An octocopter's hub is closed on top by this piece, which shares the arms' bending with a floor plate 40 mm below. Eight brackets, 32 mm wide, stand at 22.5 degrees and every 45 after; their tops run from radius 139 to 163, take M3 screws at radii 143 and 151, 11 mm to either side, and push inward with 260 N at full thrust. In each bracket's middle a 7 mm wide latch swings up through this level, from radius 132 outward.

Measured from the centre, x forward, M3 screws also join spacers at (±57, ±97.4) and (±54, ±77.5), ribs at (±31, ±105.2) and (±31, ±111.7), and a mast foot at (126, ±5). The cover's four press nuts, with 4.2 mm shanks, sit at radius 133 on the diagonals. Technicians must reach eight cable plugs that end at radius 68, with clips at 81, without taking this piece off. The cover leaves 144.7 mm to the flats; 200 a year, and price goes before grams.

Access decides the shape. A round hatch of 168 mm opens over all the plugs and clips, and still leaves a ring 60 mm wide at the flats to carry the brackets' push.

The plate is 1.5 mm 7075 sheet, routed and anodised, which costs less than carbon laminate. It is an octagon of 144 mm to the flats, which clears the cover, with a 32 mm tab over each bracket to radius 159.

A 9 mm notch from radius 131 outward gives each latch 1 mm on either side. It splits the tab into two strips of 11.5 mm, each with its line of screws. Less the 3.4 mm holes, they carry 260 N on 2 x 8.1 x 1.5 mm, or 11 MPa. The hole nearest the hatch keeps almost 9 mm of metal to its edge.

The model, in FreeCAD:

```python
"""Upper plate."""

import math

import FreeCAD as App
import Part
from FreeCAD import Vector


def sin(angle):
    return math.sin(math.radians(angle))


def cos(angle):
    return math.cos(math.radians(angle))


def swung(x, y, angle):
    """A point turned anticlockwise about the origin."""
    return x * cos(angle) - y * sin(angle), x * sin(angle) + y * cos(angle)


def corners(x, y):
    return [(x, y), (-x, y), (-x, -y), (x, -y)]


M3_CLEAR = 3.4
ARMS = 8
AZIMUTHS = [360 / ARMS * (k + 0.5) for k in range(ARMS)]
ROOT_R = 163
SPLAY, SKID_Y, STRUT_X = 20, 275, 44
STRUT_L = 468
TEE_FLOOR = 11
LEG_FLOOR = 8
LEG_SCREW_X, LEG_SCREW_Y = 13, 11
RIB_W = 13
LEG_L = TEE_FLOOR + STRUT_L + LEG_FLOOR
LEG_Y = SKID_Y - LEG_L * sin(SPLAY)
PLATE_T = 1.5
UPPER_APOTHEM = 144
HATCH_D = 168
LATCH_NOTCH_W, LATCH_NOTCH_R = 9, 131
COVER_SCREWS = [swung(133, 0, 45 + 90 * k) for k in range(4)]
NUT_SHANK_D = 4.2  # the cover's press nuts
ROOT_W = 32
BRACKET_L = 24
LIP_T = 4
BRACKET_SCREWS = [(x, y) for x in (-12, -20) for y in (-11, 11)]
RAIL_Y = 77.5
HANGER_X = 54
MAST_X = 126
FOOT_SCREW_Y = 5


def round_hub(points):
    """Points given at one arm root, repeated at all of them."""
    return [swung(ROOT_R + x, y, azimuth) for azimuth in AZIMUTHS for x, y in points]


def over_legs(*points):
    """Points given about one leg socket, with x and y outward, repeated at all four."""
    return [place for x, y in points for place in corners(STRUT_X + x, LEG_Y + y)]


RIB_TOP_YS = (RIB_W / 4, -RIB_W / 4)
RIB_TOP_SCREWS = over_legs(*[(-LEG_SCREW_X, y) for y in RIB_TOP_YS])
FOOT_SCREWS = [(MAST_X, side * FOOT_SCREW_Y) for side in (1, -1)]
HANGERS = corners(HANGER_X, RAIL_Y)
STANDOFFS = over_legs((LEG_SCREW_X, -LEG_SCREW_Y)) + HANGERS


def at_arms(shape):
    """Copies of a shape drawn along +x, one turned to each arm."""
    return [shape.rotated(Vector(0, 0, 0), Vector(0, 0, 1), azimuth) for azimuth in AZIMUTHS]


def holes(points, diameter):
    return [Part.makeCylinder(diameter / 2, PLATE_T, Vector(x, y, 0)) for x, y in points]


def plate_blank(apothem):
    """An octagon with a square tab over each root bracket."""
    points = [Vector(*swung(apothem / cos(180 / ARMS), 0, azimuth), 0) for azimuth in AZIMUTHS]
    octagon = Part.Face(Part.makePolygon(points + points[:1])).extrude(Vector(0, 0, PLATE_T))
    tab = Part.makeBox(BRACKET_L, ROOT_W, PLATE_T, Vector(ROOT_R - LIP_T - BRACKET_L, -ROOT_W / 2, 0))
    return octagon.multiFuse(at_arms(tab)).removeSplitter()


notch = Part.makeBox(2 * BRACKET_L, LATCH_NOTCH_W, PLATE_T, Vector(LATCH_NOTCH_R, -LATCH_NOTCH_W / 2, 0))
notch = notch.makeFillet(2, [e for e in notch.Edges if e.BoundBox.ZLength > PLATE_T / 2])

cutters = holes([(0, 0)], HATCH_D)
cutters += at_arms(notch)
cutters += holes(round_hub(BRACKET_SCREWS) + STANDOFFS + RIB_TOP_SCREWS + FOOT_SCREWS, M3_CLEAR)
cutters += holes(COVER_SCREWS, NUT_SHANK_D)

result = plate_blank(UPPER_APOTHEM).cut(cutters)
Part.show(result)
```
